- Visible front housing of a wall switch above a receptacle.
- Datum: centre of the body's back; x across, y up, z forward.
- Wall plate: round faces 33.7 mm wide, flats 28.6 mm apart, at y ±19.45.
- Post at the datum: 7 mm hexagon head, 1.5 mm high, seated at z 19.9; 5.2 mm shaft.
- Base: meets at z 15.3. Four 2.2 mm tapping screws at (±6.9, ±31.4) reach z 22.
- Plug: slots 2.2 mm wide at x ±6.35, y -16.6, 7 mm tall right, 8.7 mm left; 5.4 mm ground hole at y -28.5.
- Toggle: 7 mm thick, hub radius 10 mm, 3 mm trunnions along y at y 19.45, z 19.5. It pushes forward with 21 N for good, and with 27 N as the lever passes upright.
- Terminal plates: tops at z 11.2, x ±15; wire screws try to lift them.
- Blade clips: behind the slots, 5.5 mm wide along y; lips at x ±4.4 to ±8.8, tops at z 22.1. They may spread to x ±2.7 and ±9.3, no further.
- Strap legs: 16 mm wide, from y ±34.3 outward.
- Plug push 100 N, pull 50 N; UL 94 V-0; 500,000 a year.

This piece is struck by plugs and pushed by a spring all its life, so it is flame-retardant polycarbonate, injection moulded with a 1.6 mm front wall. The raised faces are cored from behind to keep the wall even.

The trunnions press into half-round seats on both sides of an 18 x 7.4 mm window. Left to the thin face alone, the 27 N would bow it. Ribs beside the window therefore lead the push to the side walls, and short ribs run on toward the upper screw bosses. The screws reach 6.7 mm into 1.9 mm pilots.

Pads reach down to z 11.3, 0.1 mm above the terminal plates: close enough to hold them, yet the seam still closes first.

Faceted lead-ins 0.6 mm deep guide the blades to their slots. A hexagonal pocket sinks the post's head flush and keeps it from turning. Notches 16.5 mm wide at both ends clear the strap's legs.

CAD program (CadQuery, mm):

```python
"""Cover."""

import math

import cadquery as cq

FACE_D, FACE_H, FACE_Y = 33.7, 28.6, 38.9 / 2
BLADE_X, BLADE_Y = 12.7 / 2, -16.6
SLOT_W, HOT_SLOT, NEUTRAL_SLOT = 2.2, 7, 8.7
GROUND_Y, GROUND_D = BLADE_Y - 11.9, 5.4
DRAFT = 0.6
WALL, RIB = 1.6, 1.2
FACE_Z, SHOULDER_Z, PAD_Z, SEAM_Z, SKIRT_Z = 26.6, 21.4, 17, 15.3, 11.3
COVER_X, COVER_Y, COVER_CHAMFER = 17, 35.2, 2.9
NOTCH_X, NOTCH_Y = 8.25, 34
SIDE_X, PAD_END, PAD_GAP = 18.2, 31.8, 5.4
SKIRT_X = 15.6
SKIRT_END = 32
FRAME, FRAME_H, WINDOW = (21.8, 10.8), 0.6, (18, 7.4)
LEAD_IN, LEAD_IN_DEEP = [(0.5, 6.7), (10, 6.7), (14, 2.2)], 0.6
GUIDE_Z = 22.4  # ribs that guide the plug's pins end here
GROUND_RIB = (8.4, RIB)  # across the ground hole, behind the face
BEARER_PITCH = 8.6  # ribs on both sides of the window
BOSS_Z = 18.4  # cover and base meet here round the post
KEEPER, KEEPER_Y = (2.2, 4.2), (11.2, 19)  # pads that hold the screw plates down against the screws' torque
END_WALL = [(11.6, 32), (14.7, 29), (COVER_X, 29), (COVER_X, COVER_Y)]
LIP_ROOM = (2.7, 9.3)  # between these two x, two ribs stop a blade clip's lips before its leaves take a set
LIP_STOP_X, LIP_STOP_Z, LIP_STOP_PITCH = 11.4, 20.6, 4
CORNER_POCKET = [(12.5, 33.1), (14, 33.1), (15.7, 31.4), (15.7, 30.4), (15.2, 30.4)]
BLOCK_BOTTOM = -23.7
BASE_WALL = 1.25
PILLAR = (6.5, 1.4)
COVER_SCREW_AT = (6.9, 31.4)
SCREW_BOSS_D = 4.8
PILOT_D = 1.9
SCREW_Y = 16
PIVOT_Z = 19.5
TRUNNION_D, TRUNNION_PLAY = 3, 0.2
HEX_AF = 7
HEX_H = 1.5
POST_HOLE = 5.4
POST_L = SHOULDER_Z - HEX_H
COVER_SCREWS = [(right * COVER_SCREW_AT[0], up * COVER_SCREW_AT[1]) for up in (1, -1) for right in (1, -1)]


def flipped(corners, sx, sy):
    """The corners mirrored, in the opposite order."""
    return [(sx * x, sy * y) for x, y in reversed(corners)]


def both_sides(half):
    return half + flipped(half, -1, 1)


def span(x0, x1, y0, y1):
    return [(x0, y0), (x1, y0), (x1, y1), (x0, y1)]


def centred(x, y, width, length):
    return span(x - width / 2, x + width / 2, y - length / 2, y + length / 2)


def level(z):
    return cq.Workplane("XY", origin=(0, 0, z))


def drafted(corners, start, end, angle=DRAFT):
    """The convex outline carried from one level to another, narrowing by the draft."""
    if angle < 0:  # drawn at the wide end, which keeps the corners sharp
        growth = abs(end - start) * math.tan(math.radians(-angle))
        wide = level(end).polyline(corners).close().offset2D(growth, "intersection")
        return wide.extrude(start - end, taper=-angle)
    return level(start).polyline(corners).close().extrude(end - start, taper=angle)


def raised_faces(inset, start, end, rounding):
    """Both faces, with their top edges rounded."""
    half_h = FACE_H / 2 - inset
    flats = span(-FACE_D / 2 - 0.5, FACE_D / 2 + 0.5, FACE_Y - half_h, FACE_Y + half_h)
    face = (
        cq.Workplane(cq.Plane((0, FACE_Y, start), (0, 1, 0), (0, 0, 1)))
        .circle(FACE_D / 2 - inset)
        .extrude(end - start, taper=DRAFT)
        .intersect(drafted(flats, start, end))
        .faces(">Z")
        .edges()
        .fillet(rounding)
    )
    return face.union(face.mirror("XZ", (0, 0, 0)))


def ground_hole(start, end, angle):
    """The ground hole, round above and square below, widening from start to end."""
    r = GROUND_D / 2
    wide = r + abs(end - start) * math.tan(math.radians(angle))
    upper_half = cq.Workplane("XY", origin=(0, GROUND_Y, 0)).box(20, 10, 80, centered=(True, False, True))
    upper = (
        cq.Workplane(cq.Plane((0, GROUND_Y, end), (0, -1, 0), (0, 0, 1)))
        .circle(wide)
        .extrude(start - end, taper=angle)
        .intersect(upper_half)
    )
    lower = drafted(centred(0, GROUND_Y, GROUND_D, GROUND_D), start, end, -angle).cut(upper_half)
    return upper.union(lower)


def cover_hollow():  # the inside of the cover with its ribs, boss and openings
    ceiling, mouth = FACE_Z - WALL, FACE_Z - LEAD_IN_DEEP
    flat_in = FACE_Y - FACE_H / 2
    hollow = drafted(span(-SKIRT_X, SKIRT_X, -SKIRT_END - 1, SKIRT_END + 1), SKIRT_Z, SHOULDER_Z - WALL)
    hollow = hollow.union(raised_faces(WALL, SHOULDER_Z - WALL, ceiling, 0.5))

    # end walls and barriers, which stand on the base's
    (x0, y0), (x1, y1) = END_WALL[:2]
    corner = [(2 * x0 - x1, 2 * y0 - y1)] + END_WALL[1:]  # its slanted side runs on into the end wall
    walls = drafted(span(-COVER_X, COVER_X, y0, COVER_Y), ceiling, SEAM_Z)
    for outline in (corner, flipped(corner, -1, 1)):
        walls = walls.union(drafted(outline, ceiling, SEAM_Z))
    for outline in (CORNER_POCKET, flipped(CORNER_POCKET, -1, 1)):
        walls = walls.cut(drafted(outline, ceiling, SEAM_Z, -DRAFT))
    walls = walls.union(drafted(span(-COVER_X, COVER_X, flat_in + 0.2, flat_in + WALL + 0.1), ceiling, SEAM_Z))
    hollow = hollow.cut(walls).cut(walls.mirror("XZ", (0, 0, 0)))
    hollow = hollow.cut(drafted(span(-COVER_X, COVER_X, BLOCK_BOTTOM, BLOCK_BOTTOM + BASE_WALL), ceiling, SEAM_Z))

    bosses = level(ceiling).pushPoints(COVER_SCREWS).circle(SCREW_BOSS_D / 2).extrude(SEAM_Z - ceiling, taper=DRAFT)
    pilots = level(SEAM_Z).pushPoints(COVER_SCREWS).circle(PILOT_D / 2).extrude(ceiling - SEAM_Z, taper=DRAFT)
    hollow = hollow.cut(bosses).union(pilots)

    for y in KEEPER_Y:  # hold the screw plates down
        keepers = level(ceiling).rarray(2 * SKIRT_X, 2 * y, 2, 2).rect(*KEEPER)
        hollow = hollow.cut(keepers.extrude(SKIRT_Z - ceiling, taper=DRAFT))

    for y in (BLADE_Y - LIP_STOP_PITCH / 2, BLADE_Y + LIP_STOP_PITCH / 2):
        for x0, x1 in ((-LIP_STOP_X, -LIP_ROOM[1]), (-LIP_ROOM[0], LIP_ROOM[0]), (LIP_ROOM[1], LIP_STOP_X)):
            hollow = hollow.cut(drafted(span(x0, x1, y - RIB / 2, y + RIB / 2), ceiling, LIP_STOP_Z))
        hollow = hollow.cut(drafted(centred(0, y, 2 * LIP_STOP_X, RIB), ceiling, GUIDE_Z))

    hot_guide = drafted(centred(BLADE_X, BLADE_Y, SLOT_W + 2 * RIB, HOT_SLOT - 0.2), ceiling, GUIDE_Z)
    neutral_guide = drafted(centred(-BLADE_X, BLADE_Y, SLOT_W + 2 * RIB, NEUTRAL_SLOT - 0.2), ceiling, GUIDE_Z)
    gap = span(-BLADE_X - SLOT_W / 2 - RIB - 1, -BLADE_X, BLADE_Y - SLOT_W / 2, BLADE_Y + SLOT_W / 2)
    neutral_guide = neutral_guide.cut(drafted(gap, ceiling, GUIDE_Z, -DRAFT))
    hollow = hollow.cut(hot_guide).cut(neutral_guide)
    hollow = hollow.cut(drafted(centred(0, GROUND_Y, *GROUND_RIB), ceiling, GUIDE_Z))

    hollow = hollow.cut(drafted(centred(0, FACE_Y, PILLAR[0], WINDOW[1] + 3), ceiling, PIVOT_Z))

    # lead the spring's push from the seats to the side walls and the screws
    for y in (FACE_Y - BEARER_PITCH / 2, FACE_Y + BEARER_PITCH / 2):
        hollow = hollow.cut(drafted(centred(0, y, 2 * COVER_X, RIB), ceiling, PIVOT_Z))
    for x in (-COVER_SCREW_AT[0], COVER_SCREW_AT[0]):
        bearer = span(x - RIB / 2, x + RIB / 2, FACE_Y + BEARER_PITCH / 2, COVER_SCREW_AT[1] - PILOT_D)
        hollow = hollow.cut(drafted(bearer, ceiling, PIVOT_Z))

    # seats that the spring presses the trunnions into
    seats = (
        cq.Workplane("XZ", origin=(0, FACE_Y, PIVOT_Z - TRUNNION_PLAY / 2))
        .circle((TRUNNION_D + TRUNNION_PLAY) / 2)
        .extrude((WINDOW[1] + 4) / 2, both=True)
    )
    hollow = hollow.union(seats)

    hollow = hollow.cut(level(BOSS_Z).circle(flat_in + 0.7).extrude(SHOULDER_Z - BOSS_Z))
    hollow = hollow.union(level(BOSS_Z).circle(POST_HOLE / 2).extrude(POST_L - BOSS_Z))

    for x, length in ((BLADE_X, HOT_SLOT), (-BLADE_X, NEUTRAL_SLOT)):
        hollow = hollow.union(drafted(centred(x, BLADE_Y, SLOT_W, length), mouth, GUIDE_Z, -DRAFT))
    hollow = hollow.union(ground_hole(mouth, GUIDE_Z, DRAFT))
    hollow = hollow.union(drafted(centred(0, FACE_Y, *WINDOW), FACE_Z + FRAME_H, PIVOT_Z, -DRAFT))

    for y in (SKIRT_END, -SKIRT_END - 10):  # the skirts end short of the corners
        hollow = hollow.union(drafted(span(-SIDE_X - 2, SIDE_X + 2, y, y + 10), SKIRT_Z, SEAM_Z))
    return hollow


def lead_in(side, length):
    """The faceted funnel from the face down to a blade's slot."""
    (x0, y0), (x1, y1), (x2, y2) = LEAD_IN
    rim = [
        (side * x, BLADE_Y + y, FACE_Z)
        for x, y in ((x0, -y0), (x1, -y1), (x2, -y2), (x2, y2), (x1, y1), (x0, y0))
    ]
    slot = [
        (side * (BLADE_X + x * SLOT_W / 2), BLADE_Y + y * length / 2, FACE_Z - LEAD_IN_DEEP)
        for x, y in ((-1, -1), (1, -1), (1, 1), (-1, 1))
    ]
    facets = [
        rim,
        slot,
        [rim[0], rim[1], slot[1], slot[0]],
        [rim[1], rim[2], slot[1]],
        [rim[2], rim[3], slot[2], slot[1]],
        [rim[3], rim[4], slot[2]],
        [rim[4], rim[5], slot[3], slot[2]],
        [rim[5], rim[0], slot[0], slot[3]],
    ]
    faces = [
        cq.Face.makeFromWires(cq.Wire.makePolygon([cq.Vector(*p) for p in facet], close=True)) for facet in facets
    ]
    return cq.Workplane(obj=cq.Solid.makeSolid(cq.Shell.makeShell(faces)))


end = both_sides([(COVER_X, COVER_Y - COVER_CHAMFER), (COVER_X - COVER_CHAMFER, COVER_Y)])
cover = drafted(end + flipped(end, 1, -1), SKIRT_Z, SHOULDER_Z)
for y0, y1 in ((NOTCH_Y, COVER_Y + 2), (-COVER_Y - 2, -NOTCH_Y)):
    cover = cover.cut(drafted(span(-NOTCH_X, NOTCH_X, y0, y1), SKIRT_Z, SHOULDER_Z, -DRAFT))
cover = cover.faces(">Z").edges().fillet(0.3)

cover = cover.union(raised_faces(0, SHOULDER_Z - 1, FACE_Z, 0.8))

for y0, y1 in (
    (SCREW_Y + PAD_GAP / 2, PAD_END),
    (PAD_GAP / 2 - SCREW_Y, SCREW_Y - PAD_GAP / 2),
    (-PAD_END, -SCREW_Y - PAD_GAP / 2),
):
    pad = (
        cq.Workplane("XY", origin=(0, (y0 + y1) / 2, SKIRT_Z))
        .placeSketch(cq.Sketch().rect(2 * SIDE_X, y1 - y0).vertices().fillet(0.8))
        .extrude(PAD_Z - SKIRT_Z, taper=DRAFT)
        .faces(">Z")
        .edges()
        .fillet(0.5)
    )
    cover = cover.union(pad)

frame = (
    cq.Workplane("XY", origin=(0, FACE_Y, FACE_Z))
    .box(*FRAME, FRAME_H, centered=(True, True, False))
    .faces(">Z")
    .edges()
    .fillet(0.4)
)
cover = cover.union(frame)

cover = cover.cut(cover_hollow())
for side, length in ((1, HOT_SLOT), (-1, NEUTRAL_SLOT)):  # faceted lead-ins
    cover = cover.cut(lead_in(side, length))
cover = cover.cut(ground_hole(FACE_Z - LEAD_IN_DEEP, FACE_Z, 55))
hex_r = (HEX_AF / 2 + 0.1) / math.cos(math.radians(30))
hex_corners = [(hex_r * math.cos(math.radians(a)), hex_r * math.sin(math.radians(a))) for a in range(0, 360, 60)]
cover = cover.cut(level(POST_L).polyline(hex_corners).close().extrude(HEX_H))

result = cover
```
